- Upright in the narrow leg of a portal machine that stands over a conveyor. It holds up a long horizontal sill.
- Datum: the top of the steel foot plate it stands on. The sill, 50.8 mm wide, rests on it at 1,170.3 mm.
- Two base rails, 50.8 mm square, meet two neighbouring faces between 0 and 50.8 mm.
- On the face toward the conveyor, a gusset plate runs 155 mm down from the sill.
- On the opposite face, two welded tabs take the screws of a cover panel. Each is 58 mm high and 7.94 mm thick; one starts at 50.8 mm, the other ends at the sill.
- It may not be wider than the sill, because cover panels lie flush outside.
- Load: 2.2 kN down (a quarter of a 900 kg machine) and 250 N sideways at the top, a quarter of the drive's peak push. Sway there under 1 mm.
- Indoors, with glue drips and cleaning.
- 80 a year.

Sway decides this post, not strength. I take a square tube as wide as the sill, 50.8 mm, with a 3.18 mm wall, in S235 because everything around it is welded.

The tube's second moment is about 225,000 mm⁴. Held at both ends, it sways 250 × 1170³/(12 × 205,000 × 225,000) = 0.7 mm. The bending stress is about 17 MPa, and the 2.2 kN adds 4 MPa over 593 mm².

It is sawn square at both ends to 1,170.3 mm. The foot plate and the sill close the ends when they are welded on, so no caps are needed. Rails, gusset and tabs are welded to its faces, and the tabs take the panel's screws, so the post needs no holes or notches. It is powder coated with the finished frame.

The model, in CadQuery:

```python
"""Leg post."""

import cadquery as cq

FLAT = 12.7
TUBE, WALL = 50.8, 3.18
RADIUS = 4
SILL_Z = 1183
FOOT = FLAT
LENGTH = SILL_Z - FOOT
BORE = TUBE - 2 * WALL

outer = cq.Workplane("XY").rect(TUBE, TUBE).extrude(LENGTH).edges("|Z").fillet(RADIUS)
inner = cq.Workplane("XY").rect(BORE, BORE).extrude(LENGTH).edges("|Z").fillet(RADIUS - WALL)

result = outer.cut(inner)
```
